The deck of an adjustable bed folds at four hinge lines, with a hinge at each side, and each hinge joins the ends of two box tubes in line. The tubes are 30 mm high and 20 mm wide with 2 mm walls, and end 21 mm either side of the hinge's axis. The works cannot flatten them, so each needs a separate hinge half. The halves turn on an 8 mm rivet with a 1.6 mm nylon washer between them, through up to 72°, and must stay within the tubes' 16 mm inside width. A user sitting on one corner of the lifted foot end pulls a hinge with up to 4.6 kN. Each bed takes 16 halves, so the yearly need is 64,000.

Each half is a flat plate with an eye and a tongue, stamped from 6 mm S235 strip. Two plates and a 2 mm gap for the washer make 14 mm, inside the 16 mm allowed. The same piece serves on either side of the gap.

The eye has an 18 mm radius, so it clears the other tube's mouth by 3 mm as it turns. Behind it, 36 mm high shoulders butt on the tube and stand 3 mm proud above and below, as a land for the weld. The 22 mm tongue reaches 12 mm into the 26 mm high bore and laps a side wall for the weld. It has 2 mm of play above and below, so the welding jig locates the plate, with a pin through the eye.

At 4.6 kN the rivet bears on the 8.2 mm hole with about 95 MPa. The offset between the halves bends each plate, which adds up with the pull to about 138 MPa beside the hole. The hole stays bare when the section is coated.

CAD program (FreeCAD, mm):

```python
"""Knuckle. Half a hinge. Its shoulders butt on the tube's mouth and its tongue laps one side wall; one bead runs over both shoulders and down that wall."""

import FreeCAD as App
import Part
from FreeCAD import Vector

WALL = 2
EYE_R = 18
EYE_T = 6
SHOULDER = 21
TONGUE_H, TONGUE_L = 22, 33
PIVOT_HOLE = 8.2

z0 = -EYE_T / 2

outline = Part.makePolygon([
    Vector(0, -EYE_R, z0),
    Vector(SHOULDER, -EYE_R, z0),
    Vector(SHOULDER, -TONGUE_H / 2, z0),
    Vector(TONGUE_L, -TONGUE_H / 2, z0),
    Vector(TONGUE_L, TONGUE_H / 2, z0),
    Vector(SHOULDER, TONGUE_H / 2, z0),
    Vector(SHOULDER, EYE_R, z0),
    Vector(0, EYE_R, z0),
])
eye = Part.Arc(
    Vector(0, EYE_R, z0), Vector(-EYE_R, 0, z0), Vector(0, -EYE_R, z0)
).toShape()
body = Part.Face(Part.Wire(outline.Edges + [eye])).extrude(Vector(0, 0, EYE_T))

corners = [
    e for e in body.Edges
    if e.BoundBox.ZLength > EYE_T / 2 and e.CenterOfMass.x > EYE_R
]
body = body.makeFillet(WALL, corners)

pivot = Part.makeCylinder(PIVOT_HOLE / 2, EYE_T + 2, Vector(0, 0, z0 - 1))
result = body.cut(pivot)
Part.show(result)
```
